At each fingertip of an air-driven glove, something has to anchor the closed end of the bellows to the fabric. Please design it; we use 100,000 a year.

Datum: the bellows' axis, x back toward the hand. The last fold ends at x = 3.5. From there a soft neck, 10 mm in diameter, runs 3 mm to a shut bead of 12 mm, which tapers off to end at x = -4.5. The bellows goes in from the +z side, with y up from the fabric, after your part is fixed.

The fabric's face lies 15.5 mm below the axis. Under it, 1.4 mm down, is a plate 2 mm thick with two 3.1 mm holes, 9 mm apart along the finger at x = 4.5 and -4.5, each countersunk to 4.6 mm on the skin side. The fabric has 4 mm holes over them. Nothing may stand out below the plate.

The bellows pushes or pulls along x, 23 N at most. The fingertip gets knocked about, so keep the outside smooth.

The 23 N act 15.5 mm above the fabric and try to tip the part over: 23 x 15.5 = 360 N mm. Two pegs along the finger, 9 mm apart, turn that into about 40 N on a 3 mm peg, or 6 N/mm2. A 14 x 9 mm toe spreads the push on the fabric. The pegs have 4 mm collars, 1.4 mm high, for the plate to sit on, and their ends are heat-staked flush into the countersinks.

I mould it in PC-ABS, which is tough and stakes well. Jaws 3 mm thick hold the neck. Their mouth is 8.1 mm, so the soft, empty neck gives 0.95 mm a side as it snaps in, and the bead can't pull back through.

Behind the jaws the cap is hollow and open to the same side, so bead and neck enter together. Walls of about 1.4 to 1.7 mm avoid a thick lump that would sink. The far end is domed and the top corner rounded. Left sharp, the other outer edges would catch on cloth and scratch when the fingertip is knocked. So those round the dome, along the open side, at the end toward the hand and on top of the toe have a 0.5 mm radius, and the top of the open side has 0.8 mm. Only the edges against the fabric and inside the mouth, behind the rounded rim, stay sharp.

The part in FreeCAD (millimetres):

```python
"""Tip cap, drawn as staked into its plate. The mould needs staked = False: straight pegs, 0.5 mm longer, that pass the plate's holes."""

import math

import FreeCAD as App
import Part
from FreeCAD import Vector

NECK_D = 10
BEAD_D = 12
TIP_NECK = 3
CLIP_L = 7
CLIP_W = 15
CLIP_TOP = 8
RISE = 15.5  # from the fabric to the bellows' axis
MOUTH_FLARE = 11
THROAT = 3
LIP_END = 5
CAP_MOUTH = 8.1
CAP_SIDE, CAP_DOME, CAP_R, CAP_WALL, CAP_FILLET = 8, 12, 4.5, 1.7, 0.8
CAP_EDGE = 0.5  # radius of the outer edges, which get knocked about
PEG_D, COLLAR_D, COLLAR_H, STAKE_D, STAKE_DEEP = 3, 4, 1.4, 4.6, 0.8  # the fabric is 1.5 mm neoprene on 0.5 mm nylon tape; the collar lets the neoprene be squeezed by 40 %
PEG_PITCH, END_PEG_PITCH, TOE = 7.5, 9, (14, 9, 1.6)  # the cap bears the bellows' thrust on a toe, with its pegs END_PEG_PITCH apart along the digit
PLATE = (7, 13.5, 1.4)
END_PLATE = (15.5, 10, 2)
DRAFT = 1


def pegs(foot, end=False):
    """The places of two pegs: with end, as on this cap, along the digit, or else across it."""
    return [foot + (Vector(side * END_PEG_PITCH / 2, 0, 0) if end else Vector(0, 0, side * PEG_PITCH / 2)) for side in (-1, 1)]


SOLE = Vector(0, -RISE, 0)


def studs(end, staked):
    """A mount's two pegs. Each passes through the plate, and a hot tool spreads its end flush into the countersink."""
    r, head, length = PEG_D / 2, STAKE_D / 2, COLLAR_H + (END_PLATE if end else PLATE)[2]
    spare = STAKE_DEEP * ((head**2 + head * r + r**2) / 3 / r**2 - 1)
    tip = [(r, STAKE_DEEP - length), (head, -length), (0, -length)] if staked else [(r, 0.3 - length - spare), (r - 0.3, -length - spare), (0, -length - spare)]
    stud = upright([(0, 0.2), (COLLAR_D / 2, 0.2), (COLLAR_D / 2, -COLLAR_H), (r, -COLLAR_H), *tip])
    return [stud.translated(peg) for peg in pegs(SOLE, end)]


def toe_outline(y, corner):
    """The toe's outline at height y, with its corners' radius; their centres stay in place."""
    x, z = TOE[0] / 2 - 2, TOE[1] / 2 - 2
    arcs = []
    for cx, cz, start in ((x, z, 0), (-x, z, 90), (-x, -z, 180), (x, -z, 270)):
        angles = [math.radians(start + turn) for turn in (0, 45, 90)]
        points = [Vector(cx + corner * math.cos(a), y, cz + corner * math.sin(a)) for a in angles]
        arcs.append(Part.Arc(*points).toShape())
    sides = [Part.makeLine(arcs[i - 1].Vertexes[-1].Point, arcs[i].Vertexes[0].Point) for i in range(4)]
    return Part.Wire([edge for pair in zip(sides, arcs) for edge in pair])


def toe():
    top = TOE[2] - RISE
    flange = Part.makeLoft([toe_outline(-RISE, 2), toe_outline(top, 2 - TOE[2] * math.tan(math.radians(5)))], True, True)
    return flange.makeFillet(CAP_EDGE, [e for e in flange.Edges if e.CenterOfMass.y > top - 0.01])


def cap_jaws():
    """The slot that the bellows' last neck snaps into."""
    x, r = CLIP_L / 2 + 1, NECK_D / 2
    jaw = [(CAP_MOUTH / 2, math.sqrt(r**2 - (CAP_MOUTH / 2) ** 2)), (CAP_MOUTH / 2, THROAT + 0.5), (MOUTH_FLARE / 2 - 0.3, LIP_END), (MOUTH_FLARE / 2 - 0.3, CLIP_W / 2 + 1)]
    points = [Vector(x, y, z) for y, z in jaw] + [Vector(x, -y, z) for y, z in jaw[::-1]]
    neck = Part.Arc(points[-1], Vector(x, 0, -r), points[0]).toShape()
    profile = Part.Wire(Part.makePolygon(points).Edges + [neck])
    return Part.Face(profile).extrude(Vector(-TIP_NECK - 1.5, 0, 0))


def cap_dome(wall=0.0):
    """The radius and the centre of the cap's rear, or with wall those of its room's rear."""
    rear, apex = CLIP_L / 2 - CAP_SIDE + wall / 2, CLIP_L / 2 - CAP_DOME + wall
    half = (CLIP_TOP + RISE) / 2 - wall
    r = (half**2 / (rear - apex) + rear - apex) / 2
    return r, Vector(apex + r, (CLIP_TOP - RISE) / 2, 0)


def room_profile(z, inset=0.0):
    """The cap's room behind the jaws as seen from the side, drawn in by inset."""
    r, centre = cap_dome(CAP_WALL)
    r -= inset
    front = CLIP_L / 2 - TIP_NECK - inset
    top, foot = CLIP_TOP - CAP_WALL - inset, CAP_WALL - RISE + inset
    corner = 1.5 * CAP_FILLET - inset
    y = foot + corner

    front_corner = Vector(front - corner, y, 0)
    rear_corner = Vector(centre.x - math.sqrt((r - corner) ** 2 - (y - centre.y) ** 2), y, 0)
    outward = (rear_corner - centre).normalize()
    rear_middle = (outward + Vector(0, -1, 0)).normalize()
    front_middle = Vector(1, -1, 0).normalize()

    foot_rear, foot_front = Vector(rear_corner.x, foot, 0), Vector(front_corner.x, foot, 0)
    front_low, front_top = Vector(front, y, 0), Vector(front, top, 0)
    rear_top = Vector(centre.x - math.sqrt(r**2 - (top - centre.y) ** 2), top, 0)
    rear_low = centre + outward * r

    profile = Part.Wire([
        Part.makeLine(foot_rear, foot_front),
        Part.Arc(foot_front, front_corner + front_middle * corner, front_low).toShape(),
        Part.makeLine(front_low, front_top),
        Part.makeLine(front_top, rear_top),
        Part.Arc(rear_top, Vector(centre.x - r, centre.y, 0), rear_low).toShape(),
        Part.Arc(rear_low, rear_corner + rear_middle * corner, foot_rear).toShape(),
    ])
    return profile.translated(Vector(0, 0, z))


def cap_room():
    """The cap is hollow and open to the side, and the bellows' bead lies in it."""
    depth = (CLIP_W + BEAD_D) / 2 + 0.1
    bottom = CLIP_W / 2 - depth
    room = Part.makeLoft([room_profile(CLIP_W / 2), room_profile(bottom, depth * math.tan(math.radians(0.6)))], True, True)
    low = [e for e in room.Edges if e.CenterOfMass.z < bottom + 0.01]
    room = room.makeFillet(CAP_R - CAP_WALL, [max(low, key=lambda e: e.CenterOfMass.y)])
    floor = min(room.Faces, key=lambda f: f.CenterOfMass.z)
    return room.makeFillet(CAP_FILLET, sorted(floor.Edges, key=lambda e: e.CenterOfMass.y)[:-1])


def cap_half(top_r):
    """The cap's outside from the middle, where its draft turns, to one side; all its edges are round but those on the fabric."""
    height = CLIP_W / 2
    inset = height * math.tan(math.radians(DRAFT))
    front, behind = CLIP_L / 2, CLIP_L / 2 - CAP_DOME - 1
    block = Part.makeWedge(behind, 0, -CLIP_TOP, inset - CLIP_TOP, behind, front, height, RISE, RISE - inset, front - inset)
    block = block.rotated(Vector(0, 0, 0), Vector(1, 0, 0), 90)
    r, centre = cap_dome()
    half = block.common(Part.makeCone(r, r - inset, height, centre, Vector(0, 0, 1)))

    side = [e for e in half.Edges if e.CenterOfMass.z > height - 0.01]
    half = half.makeFillet(top_r, [max(side, key=lambda e: e.CenterOfMass.y)])
    faces = sorted(half.Faces, key=lambda f: f.CenterOfMass.x)
    rims = faces[0].Edges + faces[-1].Edges
    return half.makeFillet(CAP_EDGE, [e for e in rims if e.CenterOfMass.z > 0.1 and e.CenterOfMass.y > 1 - RISE])


def cap_form():
    closed_side, open_side = cap_half(CAP_R).mirror(Vector(0, 0, 0), Vector(0, 0, 1)), cap_half(CAP_FILLET)
    cap = closed_side.fuse([open_side], 0.001).removeSplitter()  # the halves' rounds meet within this
    return cap.cut(cap_jaws()).cut(cap_room())


def upright(outline):
    """A body of revolution about y, from (radius, y)."""
    points = [Vector(r, y, 0) for r, y in outline]
    return Part.Face(Part.makePolygon(points + points[:1])).revolve(Vector(0, 0, 0), Vector(0, 1, 0), 360)


staked = True

result = cap_form().multiFuse([toe(), *studs(True, staked)]).removeSplitter()
Part.show(result)
```
